A floor lug on a robot stand needs stiffening where it meets the stand's end plate. There are four such places on each stand, 1,600 a year.

The lug is 110 mm wide and 12 mm thick, and reaches 80 mm out from the plate. The plate is 6 mm thick and rises 112 mm above the lug's top face, square to it. A fillet weld already runs along the corner between the two. The floor anchor stands 42 mm from the plate, midway across the lug, and holds the lug down with up to 3 kN. Its 30 mm washer and the socket that tightens it need the space within 30 mm of its axis; the stiffener's near face is 37 mm from that axis. Lug and plate are mild steel, and the whole is welded together and then painted.

The anchor's pull makes 3,000 × 42 = 126 N m at the corner. If the lower edge of the end plate took that alone, a strip 110 mm wide and 6 mm thick would see about 190 MPa, too near the yield of mild steel. A triangular web carries the moment up the plate as a push and a pull some 80 mm apart, about 1.6 kN each.

I cut it from 6 mm S235, the same thickness as the plate it is welded to. It stands 90 mm high, within the 112 available, and is 74 mm long, so the lug shows 6 mm past it for the weld to run round the end.

The inner corner is cut off by 8 mm to clear the fillet weld already there. Both tips end in 8 mm flats, because a sharp point would burn away in welding.

The part in CadQuery (millimetres):

```python
"""Gusset, drawn lying on its side: from the corner of lug and end plate, X runs out along the lug and Y up the plate."""

import cadquery as cq

PLINTH_PLATE = 6
LUG_LENGTH = 80
GUSSET_HEIGHT = 90

result = (
    cq.Workplane("XY")
    .polyline([
        (8, 0),
        (LUG_LENGTH - 6, 0),
        (LUG_LENGTH - 6, 8),
        (8, GUSSET_HEIGHT),
        (0, GUSSET_HEIGHT),
        (0, 8),
    ])
    .close()
    .extrude(PLINTH_PLATE)
)
```
